One of two hooks from which a switch box hangs on a busway duct while the fitter swings it into place. This one is fixed to the box's back, a flat wall of 1.5 mm painted steel.

Measure from the outer face of that wall. The duct's side stands 8 mm behind it, and the duct's top flange extends from there to 28 mm behind it. The hook rests on the flange's upper edge and must drop behind its rear face, so that the box cannot slide off forwards. The wall is free for 60 mm to one side of the hook. The box weighs about 7 kg; allow for one hook catching all of it with a jerk, 200 N. The hook rubs on the duct at each fitting. We need 3,000 a year, for indoor use.

The flange's rear face is 28 mm behind the box, so the hook reaches there and hangs a tooth behind it. The tooth's front face lies at 29 mm, which gives 1 mm of play: with its face at 28 mm, a hook bent a few tenths short, or a flange as much too wide, would keep the tooth from dropping. The box drops only if both hooks do, so I ask the other hook's designer to set its tooth's face at 29 mm too. I form a U from 3 mm S355, 19 mm high and 13 mm wide inside. Its lower edges rest on the flange. The tooth is 6 mm wide, reaches 17 mm below them, and leans back at its tip to find the flange easily.

Only one leg of the U is rooted at the box. With the load at its far end, 26 mm out, bending is 200 × 26 / (3 × 19² / 6) = 29 MPa. The foot is worse off: up to the nearer rivet it is twisted, with at most 200 × 27.5 / (0.3 × 19 × 3²) = 107 MPa of shear, which S355 holds.

A U this narrow leaves no room for brake tooling, so the hook is stamped in a progressive die. It is zinc plated, as paint would rub off on the duct, and is riveted on after the box is painted. Two 5 mm rivets, 18 mm apart, hold its flat foot and stop it turning.

The model, in CadQuery:

```python
"""Rear hook."""

import cadquery as cq

PLATE = 3  # sheet thickness
RIVET_HOLE = 5.1
HOOK_H = 19
HOOK_W = 16
HOOK_REACH = 30.5  # to the middle of the tooth's sheet; its face clears the flange by 1
REAR_HOOK_RIVETS = [(-19, -HOOK_H / 2), (-37, -HOOK_H / 2)]


def strip(plane, points, thickness, width, radius):
    """Sheet bent along a centre line; radius: the inner one of all bends."""
    corners = [cq.Vector(*point) for point in points]
    directions = [(b - a).normalized() for a, b in zip(corners, corners[1:])]
    normals = [cq.Vector(-d.y, d.x, 0) for d in directions]
    pairs = list(zip(normals[:1] + normals, normals + normals[-1:]))
    mitres = [(a + b) * (thickness / 2 / (1 + a.dot(b))) for a, b in pairs]
    right = [c - m for c, m in zip(corners, mitres)]
    left = [c + m for c, m in zip(corners, mitres)]
    body = cq.Workplane(plane).polyline(right + left[::-1]).close().extrude(width)
    for corner, mitre, (a, b) in list(zip(corners, mitres, pairs))[1:-1]:
        inward = mitre if a.cross(b).z > 0 else mitre * -1
        for point, r in [(corner + inward, radius), (corner - inward, radius + thickness)]:
            middle = plane.toWorldCoords(point + cq.Vector(0, 0, width / 2))
            body = body.edges(cq.selectors.NearestToPointSelector(middle.toTuple())).fillet(r)
    return body


def hook(root):
    """A U that reaches over the duct's flange, with a tooth that drops behind it."""
    near, far = -PLATE / 2, HOOK_W - PLATE / 2
    u = strip(
        cq.Plane.named("XY", (0, 0, -HOOK_H)),
        [*root, (near, HOOK_REACH), (far, HOOK_REACH), (far, 11)],
        PLATE, HOOK_H, PLATE,
    )
    tooth = strip(
        cq.Plane.named("YZ", ((near + far) / 2 - 3, 0, 0)),
        [(HOOK_REACH, -10), (HOOK_REACH, -25), (HOOK_REACH + 2, -36)],
        PLATE, 6, PLATE,
    )
    return u.union(tooth)


rivet_holes = (
    cq.Workplane("XZ")
    .pushPoints(REAR_HOOK_RIVETS)
    .circle(RIVET_HOLE / 2)
    .extrude(PLATE + 1, both=True)
)

result = hook([(-47, PLATE / 2), (-PLATE / 2, PLATE / 2)]).cut(rivet_holes)
```
